Small rollers guide the two narrow belts that carry circuit boards through a robot. This is that roller.

Distances are from the face of the side plate that it is mounted on.

- It turns on one ball bearing, 5 x 16 x 5, which lies at 1 to 6 on an M5 cap screw. The screw's head, 8.5 across, lies beyond the bearing.
- The belt is 3 wide and 1 thick, centred at 8.6. It runs on a diameter of 24 and must not wander off.
- The board's edge is at 6. Only 5 mm of it may have anything beneath, and it must rest on the belt alone.
- Belt pull on the roller: up to 70 N.
- Some rollers touch the belt's inner face, others its outer face.
- Eight per robot, 800 a year.

The board allows the roller to reach 11 mm from the side plate, and the bearing takes the first 6. So the belt has to run beside the bearing, not over it. At 70 N and 5 mm of offset the bearing sees 0.35 N m of tilt, which I accept to keep to one bearing.

The roller is turned from 6061, 10.4 long and 25.4 across, and ends at 10.9. A groove 3.4 wide and 0.7 deep holds the belt. The belt is 1 mm thick, so it stands 0.3 mm above the rims, and the board never touches the roller.

The bearing is pressed into a 16 mm seat from the plate side, up to a shoulder. From there a 13 mm bore runs through and leaves 2 mm round the screw's head. All of it is turned about one axis, and 800 a year suits a bar lathe. Tumbling takes the burrs off.

The model, in build123d:

```python
"""Idler."""

from build123d import *

UP = (0, 0, 1)
RIGHT = (1, 0, 0)
BACK = (0, 1, 0)
LEAD_IN = 0.5
PRESS = 0.012
B625 = (5, 16, 5)
OVERHANG = 6
ROLLER_D = 24
RIM_D, ROLLER_L, BELT_GROOVE = 25.4, OVERHANG + 4.9, (OVERHANG + 0.9, OVERHANG + 4.3)  # from the side plate
IDLER_GAP = 1


def at(origin, way=UP, x=None):
    """A place whose z points along way."""
    return Location(Plane(origin, x_dir=x or (BACK if way[0] else RIGHT), z_dir=way))


def boss(points, way, d, length, mode=Mode.ADD):
    with Locations(*[at(p, way) for p in points]):
        Cylinder(d / 2, length, align=(Align.CENTER, Align.CENTER, Align.MIN), mode=mode)


def drill(points, way, d, depth):
    boss(points, way, d, depth, Mode.SUBTRACT)


def seat(points, way, d, depth):
    """A reamed or bored seat with its lead-in."""
    drill(points, way, d, depth)
    with Locations(*[at(p, way) for p in points]):
        Cone(d / 2 + LEAD_IN, d / 2, LEAD_IN, align=(Align.CENTER, Align.CENTER, Align.MIN), mode=Mode.SUBTRACT)


def outline(plane, *corners):
    """A face through corners (u, v) or (u, v, radius)."""
    if sum(a[0] * b[1] - b[0] * a[1] for a, b in zip(corners, corners[1:] + corners[:1])) < 0:
        corners = corners[::-1]
    with BuildSketch(plane) as sketch:
        Polygon(*[c[:2] for c in corners], align=None)
        for u, v, *radius in corners:
            if radius:
                fillet(sketch.vertices().sort_by_distance((u, v, 0))[0], radius[0])
    return sketch.sketch


def turned(*corners):
    """Revolves corners (radius, z) about z."""
    revolve(outline(Plane.XZ, *corners), Axis.Z)


def roller_rim(start):
    """Corners of a rim with the belt's groove; z from the side plate."""
    (a, b), r, rim = BELT_GROOVE, ROLLER_D / 2, RIM_D / 2
    return [(rim, start), (rim, a), (r, a), (r, b), (rim, b), (rim, ROLLER_L)]


face = IDLER_GAP - LEAD_IN
with BuildPart() as idler:
    turned((6.5, face), *roller_rim(face), (6.5, ROLLER_L))
    seat([(0, 0, face)], UP, B625[1] - PRESS, B625[2] + LEAD_IN)

result = idler.part
```
